Make the ivory field at the centre of a compact's lid, the background for a small metal flower. It is glued on a domed bed of 125 mm radius that falls from z 13.05 at the centre to z 10.8 at radius 23.6, inside a gold ring with a 47.4 mm bore that stands up to z 13 at its inner edge. The flower has two posts, 1.2 mm thick and 1.1 mm long, at x -3.4 and x 0, and feet out to a radius of 7.3 mm that must all land together. Fine jewellery-like decoration is wanted; quantity 300,000 a year, for handbag use.

Pearl ABS has the ivory look right through, so the disc needs no coating and a scratch doesn't show another colour. It is injection moulded against an engraved cavity.

It is 47.2 mm across and 1.9 mm thick, with front and back curved alike to match the bed, so glue supports it everywhere. The front is flattened at z 14.7. That gives a level spot nearly 16 mm across, on which all the flower's feet stand. Two 1.4 mm holes take the posts with room for glue.

The decoration is low relief that leaves the tool easily: eleven concentric lines only 0.05 mm deep, eight stars and a border of 120 dots. The gate is on the edge, below the top of the gold ring, so the face has no mark.

CAD program (CadQuery, mm):

```python
"""Top disc."""

from math import asin, cos, degrees, radians, sin
import cadquery as cq

SEAM_DOWN = ((0, 0, 0), (0, 1, 0), 90)  # how the small beads lie
DISC_R, DISC_T, CROWN_R, CROWN_Z, FLOWER_Z = 23.6, 1.9, 125, 14.95, 14.7
LINE_RS, LINE_W, LINE_DEPTH = range(9, 20), 0.4, 0.05
DOT_R, DOT_D, DOTS = 22.7, 0.9, 120
STAR_R, STAR_SIZE, STAR_H, STAR_EYE, STARS = 20.7, 3.2, 0.3, 0.9, 8
POST_D = 1.2
POST_AT = [(-3.4, 0), (0, 0)]


def on_crown(r, height=0):
    """The place on the top disc's crown at radius r, square to it."""
    tilt = cq.Location((0, 0, CROWN_Z - CROWN_R), (0, 1, 0), degrees(asin(r / CROWN_R)))
    return tilt * cq.Location((0, 0, CROWN_R + height))


def crown(r, depth=0):
    return r, on_crown(r).toTuple()[0][2] - depth


star_points = []
for k in range(8):
    r = STAR_SIZE / (4 if k % 2 else 2)
    star_points.append((r * cos(radians(45 * k)), r * sin(radians(45 * k))))
eye = cq.Solid.makeCone(STAR_EYE / 4, STAR_EYE / 2, STAR_H - 0.05, pnt=(0, 0, 0.15))
star = (
    cq.Workplane("XY")
    .polyline(star_points)
    .close()
    .extrude(STAR_H + 0.1, taper=40)
    .cut(cq.Workplane(obj=eye))
)

dome = cq.Workplane("XY").sphere(CROWN_R).translate((0, 0, CROWN_Z - CROWN_R))
disc = (
    cq.Workplane("XY")
    .circle(DISC_R)
    .extrude(FLOWER_Z)  # flat under the flower
    .intersect(dome)
    .cut(dome.translate((0, 0, -DISC_T)))
)

for line_r in LINE_RS:  # concentric lines
    x, z = crown(line_r, LINE_DEPTH)
    outer = cq.Solid.makeCone(x, x + LINE_W, 2 * LINE_DEPTH, pnt=(0, 0, z))
    inner = cq.Solid.makeCone(x, x - LINE_W, 2 * LINE_DEPTH, pnt=(0, 0, z))
    disc = disc.cut(cq.Workplane(obj=outer).cut(cq.Workplane(obj=inner)))

dot = cq.Workplane("XY").sphere(DOT_D / 2).rotate(*SEAM_DOWN).val()
dots = (
    cq.Workplane("XY")
    .polarArray(0, 180 / DOTS, 360, DOTS)
    .eachpoint(lambda loc: dot.moved(loc * on_crown(DOT_R, -0.3)))
)
stars = (
    cq.Workplane("XY")
    .polarArray(0, 0, 360, STARS)
    .eachpoint(lambda loc: star.val().moved(loc * on_crown(STAR_R, -0.1)))
)
posts = cq.Workplane("XY").pushPoints(POST_AT).circle(POST_D / 2 + 0.1).extrude(CROWN_Z + 1)

result = disc.union(dots).union(stars).cut(posts)
```
